Joins the last link of a hoist's chain to the swivelling hook below it, on a 630 kg cleanroom crane.

- Datum: centre of the block's lower face, z up.
- Below: a drip cup with a 10 mm floor, which carries the hook's thrust bearing. Four M6 × 25 screws come up through it, on a 50 mm circle.
- Above that floor sit the bearing, 35 mm across and 10 high, and the hook's nut, 32 mm across. The hook's shank ends at z 30. All of it must turn freely.
- Chain: 5 × 15 mm links, 17 mm wide outside. The last link hangs on a 6 mm pin, 40 mm long, which must not be able to work its way out.
- Load: 6.2 kN; 9.0 kN if the hook snags.
- Bellows surround it and fold in to 76 mm diameter.
- Can't be inspected without undoing the bellows. Five a year.

Everything here is round except the link, so the block is turned from bar: 64 mm across, which leaves 6 mm to the bellows' folds, and 70 mm high. Stainless 420, bought hardened and tempered to a yield of 600 MPa, needs no coating that could flake.

From below, a 36 mm bore 31 mm deep clears the bearing, nut and shank. The four M6 threads, 18 mm deep, fit in the wall round it with 4 mm of steel on each side.

From above, a slot 5.5 mm wide and 20 mm deep holds the link upright. The pin crosses it at z 63, with 4 mm of steel over it. If the hook snags, each side carries 4.5 kN, and over two planes of 4 × 13 mm that is about 43 MPa in shear.

Both ends of the pin's hole open into M8 threads. A set screw in each shuts the pin in, so a loose fit alone can't release the load. Inside the bellows nobody would see a screw work loose, so both go in with threadlocker, as do the four M6 screws that carry the hook.

CAD program (CadQuery, mm):

```python
"""Hook block."""

import cadquery as cq

CHAMFER = 0.5
B51104_OUTSIDE = 35
CUP_D = 120
CUP_SCREWS_D, CUP_SCREWS_COUNT = 50, 4
BLOCK_H, BLOCK_SLOT, BLOCK_PIN, BLOCK_PIN_Z, BLOCK_D = 70, (5.5, 20), 6, 63, 64

block = (
    cq.Workplane("XY")
    .circle(BLOCK_D / 2)
    .extrude(BLOCK_H)
    .edges("%CIRCLE")
    .chamfer(CHAMFER)
    .faces("<Z")
    .workplane(origin=(0, 0, 0))
    .hole(B51104_OUTSIDE + 1, 31)
    .faces("<Z")
    .edges(cq.selectors.RadiusNthSelector(0))
    .chamfer(CHAMFER)
)

slot = cq.Workplane("XY", origin=(0, 0, BLOCK_H - BLOCK_SLOT[1])).box(
    CUP_D, *BLOCK_SLOT, centered=(True, True, False)
)
block = block.cut(slot)  # takes the chain's last link

pin = cq.Workplane("XZ", origin=(0, 0, BLOCK_PIN_Z)).circle(BLOCK_PIN / 2).extrude(BLOCK_D, both=True)
block = block.cut(pin)

for y in (-BLOCK_D / 2, BLOCK_D / 2):
    set_screw = cq.Workplane("XZ", origin=(0, y, BLOCK_PIN_Z)).circle(8 / 2).extrude(16, both=True)
    block = block.cut(set_screw)  # a set screw at each end shuts the pin in

cup_screws = (
    cq.Workplane("XY")
    .polarArray(CUP_SCREWS_D / 2, 45, 360, CUP_SCREWS_COUNT)
    .circle(6 / 2)
    .extrude(18)
)
block = block.cut(cup_screws)

result = block
```
